- Turns with the steered wheel of a pallet truck and links it to the tiller above.
- Zero: underside of the 10 mm plate into which its foot is welded, through a hole cut to suit. All sizes in mm.
- An encoder ring with a 40.06 bore slides over it from 35 to 63.
- A plain bush with a 40.4 bore steadies it from 69 to 89.
- A torque sensor's sleeve, bore 40.2, covers it from 94 up to a shoulder at 134, and is held by an 8 mm cross pin at 114.
- Two cables, 4 and 5 thick, pass down through the middle.
- Loads: 150 N·m of twist, and a 400 N push on the grips, 450 above the pin.
- Finish: black paint.
- Yearly: 300.

Three bores of about 40 slide over this part. Precision tube of Ø40 can measure up to 40.15, and would jam in the encoder ring's 40.06. So the part is made from 42 x 5 tube, turned outside to Ø40 h9, which passes all three. Paint would add 0.1 or more to the diameter, so the tube is masked from 30 up, and only oiled there. It is sawn to 134, from the plate's underside to the sensor's shoulder.

A 4 mm wall leaves a 32 bore, ample for both cables. It is also strong enough. The twist gives 150 N·m x 20 / 148,400 mm⁴ = 20 MPa. The push bends the tube most at the pin hole, where 180 N·m on about 2,670 mm³ gives 67 MPa. Plain S235 carries both and welds to the plate.

The only other feature is the Ø8 cross hole at 114. At full twist the pin presses on the tube's two walls with about 130 MPa. The hole is drilled in a jig, so that it meets the sensor's hole.

CAD program (build123d, mm):

```python
"""Column, drawn in its place on the truck: the brief's zero is at z = 686."""

from build123d import *

BRIDGE_Z = (558, 696)
BRIDGE_T = 10
COLUMN_D = 40
COLUMN_TOP = 820
COLUMN_PINS = (800, 885)
CUT = Mode.SUBTRACT


def both(half):
    return -half, half


def across(axis, at):
    return {"X": Plane.YZ.offset(at), "Y": Plane.XZ.offset(-at), "Z": Plane.XY.offset(at)}[axis]


def pegs(d, centres, axis, span, mode=Mode.ADD):
    with Locations(*[across(axis, sum(span) / 2).location * Pos(u, v) for u, v in centres]):
        Cylinder(d / 2, abs(span[1] - span[0]), mode=mode)


def holes(d, centres, axis, span):
    pegs(d, centres, axis, span, CUT)


def make_tube(outside, wall, span):
    with BuildPart() as length:
        pegs(outside, [(0, 0)], "Z", span)
        holes(outside - 2 * wall, [(0, 0)], "Z", span)
    return length.part


with BuildPart() as column:
    add(make_tube(COLUMN_D, 4, (BRIDGE_Z[1] - BRIDGE_T, COLUMN_TOP)))
    holes(8, [(0, COLUMN_PINS[0])], "X", both(COLUMN_D))

result = column.part
```
